Cover the open front of the manipulator's column against oil mist and knocks. The column is 390 mm wide with 5 mm steel sides. Take its front face and the top of its foot plate as datums. A window 280 mm wide opens in the front from 40 to 560 mm above the foot, with leads and a motor behind it.

The foot plate stands 97 mm out in front and is 430 mm wide. Three M12 bolts lie 55 mm in front of the column and hold the arm, so fitters must get at them. A large motor passes one side of the column with only 8 mm between them. The cover carries no load. Sixty a year.

It has to come off whenever the arm is unbolted, so I make it one folded piece with few screws. It is 2 mm DC01 sheet, laser-cut, folded and painted.

The front leans. At the foot it stands 97 mm out, flush with the foot plate, to cover the bolts. At the top, 598 mm up and above the window, 22 mm is enough.

The sides wrap 41 mm back along the column and take two M5 screws each. With 2 mm sheet and low button heads, about 3 mm remains to the passing motor; cap screws would leave only 1 mm. The holes are 6.6 mm, so a folded part that is slightly out still finds its threads.

The lower edge ends 1 mm above the foot, so the hood never sits on it. But the column is fillet-welded to the foot plate, and a bead about 5 mm high stands where the sides wrap the column; plain sides would foul it by 4 mm. So each side has a notch at its lower back corner, 45 mm long and 8 mm high, which passes 4 mm above the bead. The notch is open at the back, so the hood still slides on from the front. It leaves a gap about 4 mm wide just ahead of the column, well below the window.

CAD program (FreeCAD, mm):

```python
"""Hood. z is up and x runs from front to back; the column's front face is at x = -465, the top of its foot plate at z = -690.5."""

import math
import FreeCAD as App
import Part
from FreeCAD import Vector

FAR = Vector(0, 1, 0)
NEAR = Vector(0, -1, 0)

CLEARANCE = {3: 3.4, 4: 4.5, 5: 5.5, 6: 6.6, 8: 9, 10: 11, 12: 13.5}  # ISO 273 medium
EDGE_BREAK = 0.3  # on cut edges that a hand or a lead meets: plates are chamfered on the mill, sheets brushed, small pieces tumbled
SHEET_T = 2
SHEET_R = 2
CORNER_GAP_L = 50  # cut edges up to this length, as in the reliefs where the folds meet, are left unbroken
COLUMN_W = 390
COLUMN_FRONT = -465
FOOT_TOP = -690.5
FOOT_FRONT = -562
HOOD_TOP_X, HOOD_TOP_Z, HOOD_KNEE_Z, HOOD_BACK = -487, -92, -650, -424
HOOD_SCREWS_X = -435
HOOD_SCREWS_Z = (-394, -643)
HOOD_NOTCH_L, HOOD_NOTCH_H = 45, 8  # clear of the weld between column and foot


def outline(corners, origin, x_dir=Vector(1, 0, 0), y_dir=Vector(0, 0, 1)):
    """A face from its corners, (u, v) or (u, v, radius)."""
    points = [origin + x_dir * c[0] + y_dir * c[1] for c in corners]
    starts, middles, ends = [], [], []
    for i, point in enumerate(points):
        start = middle = end = point
        if len(corners[i]) == 3:
            radius = corners[i][2]
            back = (points[i - 1] - point).normalize()
            ahead = (points[(i + 1) % len(points)] - point).normalize()
            half = back.getAngle(ahead) / 2
            start = point + back * (radius / math.tan(half))
            middle = point + (back + ahead).normalize() * (radius / math.sin(half) - radius)
            end = point + ahead * (radius / math.tan(half))
        starts.append(start)
        middles.append(middle)
        ends.append(end)
    edges = []
    for i, corner in enumerate(corners):
        if len(corner) == 3:
            edges.append(Part.Arc(starts[i], middles[i], ends[i]).toShape())
        edges.append(Part.LineSegment(ends[i], starts[(i + 1) % len(corners)]).toShape())
    return Part.Face(Part.Wire(edges))


def folded(line, thickness, radius):
    """The corners of the section of a bent sheet that lies to the left of a line."""
    points = [Vector(u, v, 0) for u, v in line]
    ways = [(b - a).normalize() for a, b in zip(points, points[1:])]
    lefts = [Vector(-way.y, way.x, 0) for way in ways]
    near, far = [], []
    for point, before, after in zip(points, [lefts[0], *lefts], [*lefts, lefts[-1]]):
        other = point + (before + after) * (thickness / (1 + before.dot(after)))
        turn = before.cross(after).z
        radii = [(), ()] if abs(turn) < 1e-9 else [(radius + thickness,), (radius,)][::1 if turn > 0 else -1]
        near.append((point.x, point.y, *radii[0]))
        far.append((other.x, other.y, *radii[1]))
    return near + far[::-1]


bend, side = SHEET_T + SHEET_R, COLUMN_W / 2 + SHEET_T
bottom = FOOT_TOP + 1
knee, top = Vector(FOOT_FRONT, 0, HOOD_KNEE_Z), Vector(HOOD_TOP_X, 0, HOOD_TOP_Z)
rise = (top - knee).normalize()
inward = Vector(rise.z, 0, -rise.x)
low, high = knee + rise * bend, top - rise * (2 * bend)

front = [(COLUMN_FRONT - 0.5, HOOD_TOP_Z), (HOOD_TOP_X, HOOD_TOP_Z), (FOOT_FRONT, HOOD_KNEE_Z), (FOOT_FRONT, bottom)]
front_sheet = outline(folded(front, SHEET_T, SHEET_R), Vector(0, bend - side, 0)).extrude(FAR * (2 * (side - bend)))

corners = [(-side, 2 * bend), (-side, 0), (side, 0), (side, 2 * bend)]
side_folds = outline(folded(corners, SHEET_T, SHEET_R), low, NEAR, inward).extrude(high - low)

a, b = low + inward * bend, high + inward * bend
c = b + inward * bend
notch_x, notch_z = HOOD_BACK - HOOD_NOTCH_L, bottom + HOOD_NOTCH_H
notch = [(HOOD_BACK, notch_z, 5), (notch_x, notch_z, 3), (notch_x, bottom, 3)]
cheek = [(a.x, a.z), (b.x, b.z), (c.x, c.z), (c.x, HOOD_TOP_Z), (HOOD_BACK, HOOD_TOP_Z, 5), *notch, (a.x, bottom)]
cheeks = [outline(cheek, Vector(0, y, 0)).extrude(FAR * SHEET_T) for y in (side - SHEET_T, -side)]

hood = front_sheet.multiFuse([side_folds, *cheeks]).removeSplitter()

for z in HOOD_SCREWS_Z:
    hood = hood.cut(Part.makeCylinder(CLEARANCE[6] / 2, 2 * side, Vector(HOOD_SCREWS_X, -side, z), FAR))

# the ends of the front sheet and the free edges of the cheeks; the chamfer runs on round the cheeks' rounded corners
cut_edges = [
    e
    for e in hood.Edges
    if e.Length > CORNER_GAP_L
    and (
        abs(e.CenterOfMass.z - bottom) < 0.01
        or abs(e.CenterOfMass.x - HOOD_BACK) < 0.01
        or abs(e.CenterOfMass.x - (COLUMN_FRONT - 0.5)) < 0.01
    )
]
hood = hood.makeChamfer(EDGE_BREAK, cut_edges)

result = hood
Part.show(result)
```
